- Carries the drive for a robot's wrist bend along the forearm, as the middle one of three concentric shafts.
- Datum: the back wall of the gear room. A wheel with a 25 mm bore, keyed by a flat key of 6 x 4 x 22 mm, is pressed on from 43 to 68 mm.
- At the far end a hub slides on blind. Its internal spline has 48 teeth of module 0.5 at 20°, 23 mm across the tips, from 1,005 to 1,034 mm. The hub may shift by 0.6 mm either way.
- Inside runs a separate shaft of 15 mm; outside, from 72 to 888 mm, a tube of 30 mm bore. Neither may be touched.
- Torque 65 N m at peak; speed about 1,700 rpm.
- The ends are greased, the middle is dry. 400 a year.

Between the 15 mm shaft and the 30 mm tube there is room for a tube of 25 x 17 mm, with 1 mm clear inside and 2.5 outside. Supported near its ends, it starts to whirl at about 4,000 rpm, well above its working speed.

It is sawn from ground 42CrMo4. Peak torque gives 27 MPa in the plain tube and 42 in the 22.6 mm neck, where the hob runs out before the spline. The key seat is only 2.5 mm deep, since the wall is 4.

The first 24 mm keep full size for the pressed wheel. Beyond that the shaft is ground 0.04 smaller, so that parts slide over it. The spline runs from 1,000 to 1,022 mm, which engages 17 mm of the hub. A 10 mm nose, tapering from 22.6 to 19.6 mm, finds the hub before the teeth meet.

CAD program (build123d, mm):

```python
"""Bend shaft."""

import math
from collections import namedtuple
from build123d import *

Spline = namedtuple("Spline", "module teeth start end")
Key = namedtuple("Key", "shaft w h sunk length")
Shaft = namedtuple("Shaft", "key bore start seat end keys_at spline", defaults=(None,))  # full size as far as seat, ground to slide beyond it


def up(z, x=0, y=0):
    return Plane((x, y, z), (1, 0, 0), (0, 0, 1))


def polar(r, angle, about=(0, 0)):
    return about[0] + r * math.cos(math.radians(angle)), about[1] + r * math.sin(math.radians(angle))


PLAY = 0.04  # off a shaft or pilot that slides in
BACKLASH = 0.05
SPLINE_BACKLASH = 0.015  # off a shaft's teeth, as a share of the module
SPLINE_PLAY = 0.02  # on each flank of a hub: it still slides on when it is 0.11 out of round
RUN_OUT, NECK_FILLET = 8, 1
KEY_25 = Key(25, 6, 4, 2.5, 22)
BEND_SPLINE = Spline(0.5, 48, 1000, 1022)
NOSE_L, NOSE_TAPER = 10, 1.5
BEND_SHAFT = Shaft(KEY_25, 17, 44, 68, BEND_SPLINE.end + NOSE_L, (57,), BEND_SPLINE)


def outline(plane, corners):
    """A polygon on a plane; a third number rounds that corner."""
    with BuildSketch(plane) as sketch:
        Polygon(*[c[:2] for c in corners], align=None)
        for u, v, r in (c for c in corners if len(c) == 3):
            fillet(sketch.vertices().sort_by_distance((u, v, 0))[0], r)
    return sketch.sketch


def slots(plane, length, w, spots=((0, 0),), turn=0):
    with BuildSketch(plane) as sketch:
        with Locations(*spots):
            SlotOverall(length, w, rotation=turn)
    return sketch.sketch


def turned(profile, plane=Plane.XY, mode=Mode.ADD):
    """Revolves (r, z) corners about the plane's normal."""
    revolve(outline(Plane(plane.origin, plane.x_dir, -plane.y_dir), profile), Axis(plane.origin, plane.z_dir), mode=mode)


def key_plane(key, z):
    return Plane((key.shaft / 2 - key.sunk, 0, z), (0, 0, 1), (1, 0, 0))


def key_seat(key, z):
    extrude(slots(key_plane(key, z), key.length, key.w), key.h, mode=Mode.SUBTRACT)


def half_gap(module, teeth, r, backlash=BACKLASH):
    """Half the angle of an involute tooth gap at radius r, in degrees."""
    pitch_r, pressure = module * teeth / 2, math.radians(20)
    here = math.acos(min(1, pitch_r * math.cos(pressure) / r))
    return math.degrees((math.pi / 2 + backlash) / teeth - math.tan(pressure) + pressure + math.tan(here) - here)


def spline_flanks(spline, play=0, points=3):
    """The rising and falling flank of each tooth in turn; the first gap lies on +x."""
    m, step = spline.module, 360 / spline.teeth
    radii = [m * (spline.teeth / 2 - 1.25 + 2.4 * k / (points - 1)) for k in range(points)]
    flank = [(r, half_gap(m, spline.teeth, r, SPLINE_BACKLASH) - math.degrees(play / r)) for r in radii]
    return [side for k in range(spline.teeth)
            for side in ([polar(r, k * step + a) for r, a in flank], [polar(r, (k + 1) * step - a) for r, a in flank[::-1]])]


def splined(spline, hub=False):
    """Broached through a hub, or hobbed on a shaft, which has a neck before it for the hob to run out in."""
    flanks = spline_flanks(spline, SPLINE_PLAY * hub)
    start = spline.start if hub else spline.start - RUN_OUT / 2
    if not hub:
        r = neck_r(spline)
        turned([(r, -RUN_OUT, NECK_FILLET), (r + 2, -RUN_OUT), (r + 2, 0), (r, 0, NECK_FILLET)], up(spline.start), Mode.SUBTRACT)
    with BuildSketch(up(start)) as cut:
        if not hub:
            Circle(spline.module * (spline.teeth / 2 + 2))
        with BuildLine():
            for flank, following in zip(flanks, flanks[1:] + flanks[:1]):
                ThreePointArc(*flank)
                Line(flank[-1], following[0])
        make_face(mode=Mode.ADD if hub else Mode.SUBTRACT)
    extrude(cut.sketch, spline.end - start, mode=Mode.SUBTRACT)


def neck_r(spline):
    return spline.module * (spline.teeth / 2 - 1.4)


def shaft_line(size):
    r = size.key.shaft / 2
    end = size.spline.end - NECK_FILLET if size.spline else size.end
    return [(r - 0.4, size.start), (r, size.start + 1), (r, size.seat), (r - PLAY / 2, size.seat), (r - PLAY / 2, end - 1), (r - 0.4, end)]


def nose_line(size):
    return [(neck_r(size.spline), size.spline.end), (neck_r(size.spline) - NOSE_TAPER, size.end)] if size.spline else []


size = BEND_SHAFT

with BuildPart() as shaft:
    turned([(size.bore / 2, size.start), *shaft_line(size), *nose_line(size), (size.bore / 2, size.end)])
    for z in size.keys_at:
        key_seat(size.key, z)
    if size.spline:
        splined(size.spline)

result = shaft.part
```
